- The part pulls three nested compression springs together inside a closed can, to balance a robot arm.
- Can bore: 260 mm. The part slides in it on a plastic guide band, 9.7 by 1.5 mm.
- Springs, outside diameter and wire: 250 and 17, 208 and 15, 170 and 12 mm. From the outer spring's seat as datum, the middle one starts 6 mm and the inner one 12 mm towards the springs.
- A 45 mm rod passes through the springs. Its end lies 4 mm behind the datum and has an M20 thread.
- Room behind the datum: 20 mm, with a pocket of 40 mm diameter for a screw head.
- Load: 11.4 kN from the springs at full stroke.
- Speed: up to 0.48 m/s; the air must pass from one side to the other.
- Needed: 100 a year.

All the working faces are round and share one axis, so the piston is turned from C45 bar.

The disc is 259 mm across and 18 mm thick, which leaves 0.5 mm a side in the can. A groove with a 257 mm root holds the band, which fills the 1.5 mm to the bore and keeps steel off steel.

Three steps of 214, 176 and 144 mm, each 6 mm high, stand inside the springs with 1 mm a side. They centre the coils, so the nested springs do not rub.

The rod's end enters a 45.1 mm recess. An M20 screw from behind clamps the 14 mm web; at 11.4 kN it carries 11,400/245 = 47 MPa.

Six holes of 22 mm pass the air. The bore's 53,100 mm² at 0.48 m/s through 2,280 mm² gives about 11 m/s.

The part in CadQuery (millimetres):

```python
"""Balancer piston."""

import cadquery as cq

CAN_BORE = 260
ROD_D = 45
PISTON_T = 18
OUTER_SPRING, MIDDLE_SPRING, INNER_SPRING = (17, 250, 4.5), (15, 208, 5.5), (12, 170, 7.5)  # wire, outside diameter, active coils
SPRING_STEP, SPRING_PLAY = 6, 2  # steps in piston and lid centre each spring; the middle one is wound left-handed
BAND_D, BAND_W, BAND_LOW = CAN_BORE - 3, 9.7, -12.7  # the piston's guide band
PISTON_VENTS, PISTON_VENT_D = (100 / 2, 30, 360, 6), 22  # the air passes the piston at 11 m/s at most

piston = (
    cq.Workplane("XY")
    .circle((CAN_BORE - 1) / 2)
    .circle(21 / 2)
    .extrude(-PISTON_T)
    .edges("%CIRCLE")
    .chamfer(1)
)

for k, (wire, outer, _) in enumerate((OUTER_SPRING, MIDDLE_SPRING, INNER_SPRING), 1):
    step = cq.Workplane("XY").circle((outer - 2 * wire - SPRING_PLAY) / 2).extrude(k * SPRING_STEP)
    piston = piston.union(step)

piston = (
    piston
    .faces(">Z").workplane(origin=(0, 0, 0))
    .hole(ROD_D + 0.1, 3 * SPRING_STEP + 4)
    .faces(">Z").workplane(origin=(0, 0, 0))
    .polarArray(*PISTON_VENTS)
    .hole(PISTON_VENT_D)
)

band = (
    cq.Workplane("XY", origin=(0, 0, BAND_LOW))
    .circle(CAN_BORE / 2)
    .circle(BAND_D / 2)
    .extrude(BAND_W)
)

result = piston.cut(band)
```
